The contact head of a busway plug enters a 47 mm slot and makes a quarter turn inside. This part is one half of its insulating housing, round two live 415 V conductors; 20,000 are needed a year.

Datum: y = 0 on the metal plate that the head stands on, y upward; the turning axis at x = z = 0; the halves meet at z = 0.

- Busway fittings come up to the slot's edges, so the housing must turn within 23.5 mm of the axis. Height available: 125 mm.
- Below y = 0 it passes an opening of 36.4 x 18.4 mm, through 16 mm of metal. Two 4 mm wires come up inside it at x = ±9, z = 4.5, one to each conductor.
- Two 3.5 mm tapping screws come up through the plate at x = ±8, z = 14.5, and enter 12.2 mm.
- Two 2.9 mm tapping screws come from the other half at x = ±10, y = 111, and enter 10.5 mm.
- Conductors 9.5 x 3.04 mm leave sideways at x = −5, y = 101 and at x = 5, y = 46. Inside, their outer faces lie at z = 4.54.
- The conductors lie on a centre post between the halves, which also lines these up. It is 34.7 mm wide from y = 2.65 to 105.5, and reaches z = 6.5. Its 8 mm tip on the axis passes the end.
- Flame class V0.

It has to insulate, stay stiff when warm and resist flame, so it is injection moulded in PBT-GF30 V0.

The turning circle fixes the section. The half is 40 mm wide and 18.5 mm high, and a square corner would swing at 27.2 mm. A 7 mm bevel brings that down to 22.9 mm, inside the 23.5 allowed. The housing is 116 mm long.

Walls are 2.5 mm, and 2 mm at the top of the neck, whose taper thins them to 1.7 mm at its free end and 1.4 mm in the corners there. The neck is 18 mm long, so it reaches 2 mm past the metal and keeps its edges off the wires.

The conductors leave through slots of 9.8 x 3.34 mm, with 0.8 mm funnels inside that guide them in at assembly. Ribs from the roof end 0.15 mm above the conductors and hold them down.

Bosses take the screws, with pilot holes of 2.9 mm at the base and 2.5 mm at the tip. The base holes run along the head, so the mould needs a slide for them. The rest draws straight, with draft of up to 1 degree.

The model, in FreeCAD:

```python
"""Upper head half."""

import FreeCAD as App
import Part
from FreeCAD import Vector
from math import cos, hypot, radians, sin, tan

HEAD_W, HEAD_H, HEAD_L, HEAD_CHAMFER, HEAD_WALL, DRAFT = 40, 37, 116, 7, 2.5, 1
NECK_W = 36
NECK_H = 18
NECK_L = 18
NECK_WALL = 2
BASE_SCREW = (8, 14.5)
BASE_PILOT = 2.9
BASE_DEEP = 13.5
BASE_BOSS = 7.5
TIP_SCREW, TIP_PILOT, TIP_BORE = (10, 111), 2.4, 6.2
RIB_X, RIB_T, RIB_Y, PLAY, FUNNEL = 7, 1.8, 30, 0.15, 0.8
WEB_T = 3
POST_D = 8
BLADE_W = 9.5
BLADE_T = 3.04
BLADE_R = 3.2
BLADE_X = 5
BLADE_Y = {"long": 101, "short": 46}
BLADE_SIDE = {"long": -1, "short": 1}  # the long blades lead in the turn


def mirrored(half):
    """An outline that is symmetric about its second axis."""
    return half + [(-u, v) for u, v in half[::-1]]


def slope(depth, angle):
    return depth * tan(radians(angle))


def line(a, b):
    return Part.LineSegment(a, b).toShape()


def arc(a, b, c):
    return Part.Arc(a, b, c).toShape()


def prism(points, direction):
    """A closed outline, extruded."""
    return Part.Face(Part.makePolygon(points + points[:1])).extrude(direction)


def flared(width, length, height, angle, origin):
    """A block that stands on origin and widens upwards, with sharp corners."""
    u, v, grow = width / 2, length / 2, slope(height, angle)
    block = Part.makeWedge(0 - u, 0, -v, -v - grow, -u - grow, u, height, v, v + grow, u + grow)
    return block.rotated(Vector(0, 0, 0), Vector(1, 0, 0), 90).translated(origin)


NECK_WINDOW_R = 2.5


def neck_section(y):
    """The neck's outline at y before the shoulder, drawn down to 1 below the parting plane."""
    u, w = NECK_W / 2 - slope(y, DRAFT), NECK_H / 2 - slope(y, DRAFT)
    corner = u - slope(w, DRAFT)
    r = NECK_WINDOW_R
    t = slope(r, (90 - DRAFT) / 2)  # from the sharp corner to where the rounding starts
    reach = r / hypot(t, r)
    outline = mirrored([
        (u + slope(1, DRAFT), -1),
        (corner + t * sin(radians(DRAFT)), w - t * cos(radians(DRAFT))),
        (corner - t + t * reach, w - r + r * reach),
        (corner - t, w),
    ])
    p = [Vector(a, -y, b) for a, b in outline]
    return Part.Wire([
        line(p[0], p[1]),
        arc(p[1], p[2], p[3]),
        line(p[3], p[4]),
        arc(p[4], p[5], p[6]),
        line(p[6], p[7]),
        line(p[7], p[0]),
    ])


def head_outside():
    """A head half before it is hollowed: it lies above z = 0, along y from the shoulder."""
    high, side = HEAD_H / 2, HEAD_W / 2 - slope(HEAD_H / 2 - HEAD_CHAMFER, DRAFT)
    outline = mirrored([(HEAD_W / 2, 0), (side, high - HEAD_CHAMFER), (side - HEAD_CHAMFER, high)])
    body = prism([Vector(u, 0, v) for u, v in outline], Vector(0, HEAD_L, 0))
    long_edges = [e for e in body.Edges if e.BoundBox.YLength > HEAD_L - 1 and e.BoundBox.ZMin > 1]
    body = body.makeFillet(1, long_edges)
    outline = [(HEAD_L, 0), (HEAD_L + 1, 0), (HEAD_L + 1, HEAD_H), (HEAD_L - slope(HEAD_H, DRAFT), HEAD_H)]
    tip = prism([Vector(-HEAD_W, u, v) for u, v in outline], Vector(2 * HEAD_W, 0, 0))
    neck = Part.makeLoft([neck_section(0), neck_section(NECK_L)], True, True)
    below = Part.makeBox(HEAD_W + 2, NECK_L + 2, 2, Vector(-HEAD_W / 2 - 1, -NECK_L - 1, -2))
    return body.cut(tip).fuse(neck.cut(below)).removeSplitter()


def tip_boss_section(x, r, length, z):
    """A round end about the tip screw that runs on straight into the end wall."""
    y = TIP_SCREW[1]
    a, b = Vector(x - r, y, z), Vector(x + r, y, z)
    c, d = Vector(x + r, y + length, z), Vector(x - r, y + length, z)
    return Part.Wire([arc(a, Vector(x, y - r, z), b), line(b, c), line(c, d), line(d, a)])


roof, side = HEAD_H / 2 - HEAD_WALL, HEAD_W / 2 - HEAD_WALL
ease = HEAD_CHAMFER - HEAD_WALL * (2 - 2 ** 0.5)
room = flared(2 * side, HEAD_L - 2 * HEAD_WALL, roof, -DRAFT, Vector(0, HEAD_L / 2, 0))
roof_edges = [e for e in room.Edges if e.BoundBox.ZMin > roof - 0.01 and e.BoundBox.XLength < 0.01]
room = room.makeChamfer(ease, roof_edges)
room = room.fuse(
    flared(NECK_W - 2 * NECK_WALL, 2 * NECK_L + 2, NECK_H / 2 - NECK_WALL, -DRAFT, Vector(0, 0, 0))
)

for u in (-1, 1):
    # bosses of the base screws
    room = room.cut(
        flared(
            BASE_BOSS - 0.5,
            BASE_DEEP + 2,
            roof,
            DRAFT,
            Vector(u * BASE_SCREW[0], BASE_DEEP / 2 + 1, BASE_SCREW[1] - BASE_BOSS / 2),
        )
    )
    # bosses of the tip screws
    boss = TIP_BORE + 0.4
    grow = 2 * slope(roof, DRAFT / 2)
    room = room.cut(
        Part.makeLoft(
            [
                tip_boss_section(u * TIP_SCREW[0], boss / 2, boss, 0),
                tip_boss_section(u * TIP_SCREW[0], (boss + grow) / 2, boss, roof),
            ],
            True,
            True,
        )
    )

for kind, y in BLADE_Y.items():  # a rib that holds each link down, and its blade's slot with a funnel
    end = y - BLADE_T / 2 - BLADE_R
    rib = flared(
        RIB_T,
        end - RIB_Y,
        roof,
        DRAFT / 2,
        Vector(BLADE_SIDE[kind] * RIB_X, (RIB_Y + end) / 2, WEB_T / 2 + BLADE_T + PLAY),
    )
    slot_w, slot_t = BLADE_W + 2 * PLAY, BLADE_T + 2 * PLAY
    above = Vector(BLADE_SIDE[kind] * BLADE_X, y, roof)
    slot = Part.makeBox(slot_w, slot_t, HEAD_WALL, above - Vector(slot_w / 2, slot_t / 2, 0))
    funnel = flared(slot_w + 2 * FUNNEL, slot_t + 2 * FUNNEL, FUNNEL, -45, above)
    room = room.cut(rib).fuse(slot).fuse(funnel)
room = room.removeSplitter()

post = Part.makeCylinder(
    POST_D / 2 + PLAY, 2 * (HEAD_WALL + 1), Vector(0, HEAD_L - HEAD_WALL - 1, 0), Vector(0, 1, 0)
)
half = head_outside().cut(room).cut(post)
for u in (-1, 1):
    base_pilot = Part.makeCone(
        BASE_PILOT / 2,
        BASE_PILOT / 2 - slope(BASE_DEEP, DRAFT / 2),
        BASE_DEEP,
        Vector(u * BASE_SCREW[0], 0, BASE_SCREW[1]),
        Vector(0, 1, 0),
    )
    tip_pilot = Part.makeCone(
        TIP_PILOT / 2 + 0.05,
        TIP_PILOT / 2 - 0.1,
        roof - 1,
        Vector(u * TIP_SCREW[0], TIP_SCREW[1], 0),
        Vector(0, 0, 1),
    )
    half = half.cut(base_pilot).cut(tip_pilot)

result = half.removeSplitter()
Part.show(result)
```
